In a hot-cathode vacuum gauge, ions form behind a flat grid at 180 V. This electrode, at 0 V, gathers them. Depths are from the header's vacuum face; x and y are from the tube's axis.
- Support: two 1 mm pins at x = ±3.06, y = 7.39 mm, ending at a depth of 6 mm. It is fixed to their side nearer the axis, at least 2.5 mm from the header's glass.
- Grid: its near face is at y = 2.58 mm, and its open field is 12.4 mm wide, at depths of 8 to 14 mm. The ion room between grid and collector should be 3.5 to 5 mm deep, and closed at the sides as far as possible.
- Grid pins, also at 180 V: 1 mm, at x = ±7.39, y = 3.06 mm, ending at 6 mm. Keep 1.2 mm from everything at 180 V.
- Room: 22 mm bore, floor at 17.5 mm.
- High vacuum, 80 C bake, no contamination of coatings.
- Make 2,000 a year.

A flat plate facing the grid, with its two sides folded toward it, catches ions from the whole field and needs no winding. The plate is 15 mm wide and covers depths of 7.5 to 15 mm, so it overlaps the grid's openings on every side. Welded to the pins, it leaves 4.0 mm to the grid.

The wings are 2.8 mm high and end 1.5 mm short of the grid. They start at 7.5 mm, below the ends of the grid's pins; carried further up, they would pass those pins at about 0.55 mm, under the 1.2 mm required. Only an 8 mm wide tab goes on up to the support pins. It begins 2.5 mm from the header to spare the glass, and laps each pin by 3.5 mm for the spot welds.

It is cut by laser from 0.3 mm 304L, which stands the bake and contains no zinc. The two wings are then bent to a 0.5 mm inside radius, more than the sheet's thickness.

The part in build123d (millimetres):

```python
"""Ion collector. A shallow channel whose wings reach round the ion room; its tab laps the collector pins.

Drawn lying in x, y: the header's face is at y = 0, and depth runs toward -y.
The face welded to the pins is z = 0, and the wings rise toward the grid in +z.
"""

from build123d import *

LAP_START = 2.5
SHEET_T, SHEET_R, PLATE_END = 0.3, 0.5, 15
COLLECTOR_W, WING_H, WING_L = 15, 2.8, 7.5
FOOT_W = 8
ABOVE, BELOW = (Align.CENTER, Align.MIN), (Align.CENTER, Align.MAX)

with BuildPart() as collector:
    with BuildSketch(Plane.XZ.offset(PLATE_END)):
        RectangleRounded(COLLECTOR_W, 2 * WING_H, SHEET_R + SHEET_T, align=ABOVE)
        with Locations((0, SHEET_T)):
            RectangleRounded(COLLECTOR_W - 2 * SHEET_T, 2 * WING_H, SHEET_R, align=ABOVE, mode=Mode.SUBTRACT)
        Rectangle(COLLECTOR_W, WING_H, align=ABOVE, mode=Mode.INTERSECT)
    extrude(amount=-WING_L)
    with BuildSketch():
        with Locations((0, -LAP_START)):
            Rectangle(FOOT_W, PLATE_END - LAP_START, align=BELOW)
    extrude(amount=SHEET_T)

result = collector.part
```
